Sheet-metal covers hang under a robot's cast base. This part is the spacer between them.

- Upper end: a flat boss, 24 mm across. An M5 screw comes down through it and reaches 11 mm beyond its face.
- Lower end: the cover's 3 mm frame, 120 mm below the boss, with a fixed M5 stud that stands 9 mm above it.
- The spacer is fitted to the cover first and must be tightened there by hand tool, in a narrow tub.
- Three of them carry one cover of about 2 kg, which may be knocked sideways with 150 N.
- 900 a year; a rental crew takes the covers off often.

Sawing hexagon bar to length gives the spacer its spanner flats for nothing. At 900 a year that leaves two cuts and two threads per piece. 6061-T6 keeps it light and is strong enough for M5.

The length is the full 120 mm between frame and boss. Each end is tapped M5, 14 mm deep, so neither the 9 mm stud nor the 11 mm screw can bottom before the faces close.

The bar is 13 mm across flats. A knock of 150 N puts 50 N on each post and, with both ends held, 50 × 120/2 = 3 N m on each joint. An M5 screw at about 5 kN on a face that reaches 6.5 mm from its axis resists roughly 5,000 × 6.5 = 32 N m before the post tips.

The model, in FreeCAD:

```python
"""Cover post. A spanner tightens it on a stud of the tub's rim."""

import math

import FreeCAD as App
import Part
from FreeCAD import Vector

G18 = 9.73  # G1/8 to ISO 228
PITCH = {3: 0.5, 4: 0.7, 5: 0.8, 6: 1, 8: 1.25, 16: 2, G18: 0.907}
TAP_DRILL = {3: 2.5, 4: 3.3, 5: 4.2, 6: 5, 8: 6.8, 16: 14, G18: 8.8}
SHEET = 2
TOP_Z = 205
RIM_Z = 58
DECK_Z = TOP_Z - SHEET
LUG_T = 25
BOSS_Z = DECK_Z - LUG_T
POST_AF, POST_THREAD = 13, 14


def hole(diameter, depth):
    """A flat-ended hole down from the origin."""
    return Part.makeCylinder(diameter / 2, depth, Vector(0, 0, 0), Vector(0, 0, -1))


def tapped(size, depth):
    """A blind thread, drilled three pitches deeper."""
    thread = hole(size, depth)
    drill = hole(TAP_DRILL[size], depth + 3 * PITCH[size])
    return thread.fuse(drill).removeSplitter()


POST_L = BOSS_Z - RIM_Z

corner_r = POST_AF / 2 / math.cos(math.radians(30))
corners = [
    Vector(corner_r * math.cos(math.radians(a)), corner_r * math.sin(math.radians(a)), 0)
    for a in range(0, 360, 60)
]
hexagon = Part.Face(Part.makePolygon(corners + corners[:1]))
post = hexagon.extrude(Vector(0, 0, POST_L))

thread = tapped(5, POST_THREAD)
post = post.cut(thread.translated(Vector(0, 0, POST_L)))
post = post.cut(thread.rotated(Vector(0, 0, 0), Vector(1, 0, 0), 180))

result = post
Part.show(result)
```
